The film carriage of a pallet wrapper is raised by a vertical toothed belt, 25 mm wide, and this part ties the carriage's plate to the belt's back. Taking the middle of the belt's back as datum, the plate's face is 80 mm to one side, a steel column stands 90 mm behind, and a toothed clamp with four M6 screws at ±30 vertically and ±19 across presses the belt on. The belt pulls with up to 1,500 N, and at both ends of the stroke a 30 mm rubber buffer, 50 mm behind the belt's back, has to meet this part squarely; 30 are needed a year.

A belt face, two stop faces and a bridge to the plate can all come from one piece of tube. I take 100 × 80 × 4 hollow section in S235, sawn to 105 and drilled in a jig.

The 80 mm depth leaves 10 to the column. The 100 mm height holds the clamp's screws and gives flat walls above and below for the buffers. Lengthwise the tube reaches from the plate to 25 mm past the belt's middle, as far as the clamp needs. Its far end stays open, so the nuts can be put on from inside.

The belt's pull, 80 mm from the weld, makes 120 N m, which is only 3 MPa in this section. A buffer hit with the full 1,500 N bends the 4 mm wall with about 100 MPa, taken as a strip 105 long and hinged at the side walls, 76 apart; S235 yields at 235. The tube is welded to the plate and powder coated with it.

The model, in OpenSCAD:

```openscad
// Lift lug. The origin is the middle of the belt's back; x points up, y to the carriage's plate and z to the column.

$fn = 96;
eps = 0.01;

CLEAR_M6 = 6.6;  // ISO 273, medium

LANCE_W = 50;
LUG_SECTION = [100, 80, 4];
CLAMP_SCREWS = [for (x = [-30, 30], y = [-19, 19]) [x, y]];
BLOCK_H = 30;
BEAM_SECTION = [100, 150, 4];
CARRIAGE_Y = BEAM_SECTION[0] / 2 + BLOCK_H;

module rounded_rectangle(w, h, r) {
    offset(r = r)
        square([w - 2 * r, h - 2 * r], center = true);
}

// EN 10219 hollow section.
module box_section(w, h, wall) {
    corner = 2 * wall;
    difference() {
        rounded_rectangle(w, h, corner);
        rounded_rectangle(w - 2 * wall, h - 2 * wall, corner - wall);
    }
}

module tube(section, length) {
    linear_extrude(length)
        box_section(section[0], section[1], section[2]);
}

module drill(points, d, depth) {
    for (p = points)
        translate([p[0], p[1], -eps])
            cylinder(d = d, h = depth + 2 * eps);
}

y0 = -LANCE_W / 2;
y1 = CARRIAGE_Y;

difference() {
    translate([0, y1, LUG_SECTION[1] / 2])
        rotate([90, 0, 0])
            tube(LUG_SECTION, y1 - y0);
    drill(CLAMP_SCREWS, CLEAR_M6, LUG_SECTION[2]);
}
```
